Two swinging blades hang under each of a mower's rotor discs. A blade must give way to a stone, turn right round beneath the disc, and come back.

It pivots on a 16 mm bolt shoulder, 5.5 mm long, set 115 mm from the rotor's axis. The tip has to cut at a radius of 205 mm. Depths below the disc's underside:

- bolt head, 24 mm across flats: down to 10.5 mm
- central hub, 38 mm radius: down to 6.5 mm
- shaft head, 14 mm radius: down to 9.5 mm
- cutting plane: 14.5 mm

No bolt may touch uncut stubble. The rotor turns at 3,600 rpm among grass, sand and stones. This is a wear part: 1,600 a year for new machines, and spares besides.

A straight blade would leave the bolt head below the cut. I crank this one down by 9 mm, so its edge runs in the cutting plane and the head stays 4 mm above it. The same step lets the tip pass 3 mm under the hub when the blade swings inward.

It is cut from 5 mm 42CrMo4, bent to 10 mm inside radii, then hardened and tempered to 46 HRC: hard enough for sand, yet tough enough to meet a stone. On the 5.5 mm shoulder it keeps 0.5 mm of play and swings freely.

The blade is 50 mm wide and weighs about 0.20 kg. Its centre runs 149 mm out, so it pulls about 4.2 kN. Beside the 16.3 mm hole 168 mm² remain, which gives 25 MPa. The step bends under at most 4,200 × 9 / 208 mm³ = 182 MPa.

The last 30 mm are bevelled at 30° from above on both sides, so the edges lie at the bottom. The end is an arc about the pivot.

The part in CadQuery (millimetres):

```python
"""Blade. Its tip is bevelled on both edges."""

import math
import cadquery as cq

SIDES = (-1, 1)
CUT_R = 205
BLADE_T = 5
BLADE_W = 50
BLADE_PIVOT_R = 115
BLADE_HOLE = 16
BLADE_BEVEL = 30
BLADE_DROP, BLADE_BENDS, BLADE_BEND_R, BEVEL_FROM = 9, (27, 56), 10, 60  # cranked, so that every bolt runs above the cut


def blade_blank():
    """It swings about the origin, and can turn right round under the disc. Its root lies on z = 0, its tip lower."""
    reach = CUT_R - BLADE_PIVOT_R
    half = BLADE_W / 2
    tip = math.sqrt(reach**2 - half**2)
    blank = (
        cq.Workplane("XY")
        .circle(BLADE_HOLE / 2 + 0.15)
        .moveTo(0, -half)
        .lineTo(tip, -half)
        .threePointArc((reach, 0), (tip, half))
        .lineTo(0, half)
        .threePointArc((-half, 0), (0, -half))
        .close()
        .extrude(2 * BLADE_DROP, both=True)
    )

    start, end = BLADE_BENDS
    mitre = BLADE_T * math.tan(math.atan2(BLADE_DROP, end - start) / 2)
    bends = [
        (start, 0, BLADE_BEND_R),
        (end, -BLADE_DROP, BLADE_BEND_R + BLADE_T),
        (end + mitre, BLADE_T - BLADE_DROP, BLADE_BEND_R),
        (start + mitre, BLADE_T, BLADE_BEND_R + BLADE_T),
    ]
    corners = [(x, z) for x, z, r in bends]
    side = (
        cq.Workplane("XZ")
        .polyline(
            [(-BLADE_W, 0)]
            + corners[:2]
            + [(CUT_R, -BLADE_DROP), (CUT_R, BLADE_T - BLADE_DROP)]
            + corners[2:]
            + [(-BLADE_W, BLADE_T)]
        )
        .close()
        .extrude(BLADE_W, both=True)
    )
    for x, z, r in bends:
        side = side.edges("|Y").edges(cq.selectors.NearestToPointSelector((x, 0, z))).fillet(r)
    return blank.intersect(side)


run = BLADE_T / math.tan(math.radians(BLADE_BEVEL))
blade = blade_blank()
for j in SIDES:
    wedge = (
        cq.Workplane("YZ", origin=(BEVEL_FROM, 0, 0))
        .polyline([
            (j * BLADE_W / 2, -BLADE_DROP),
            (j * BLADE_W / 2, BLADE_T - BLADE_DROP),
            (j * (BLADE_W / 2 - run), BLADE_T - BLADE_DROP),
        ])
        .close()
        .extrude(CUT_R)
    )
    blade = blade.cut(wedge)

result = blade
```
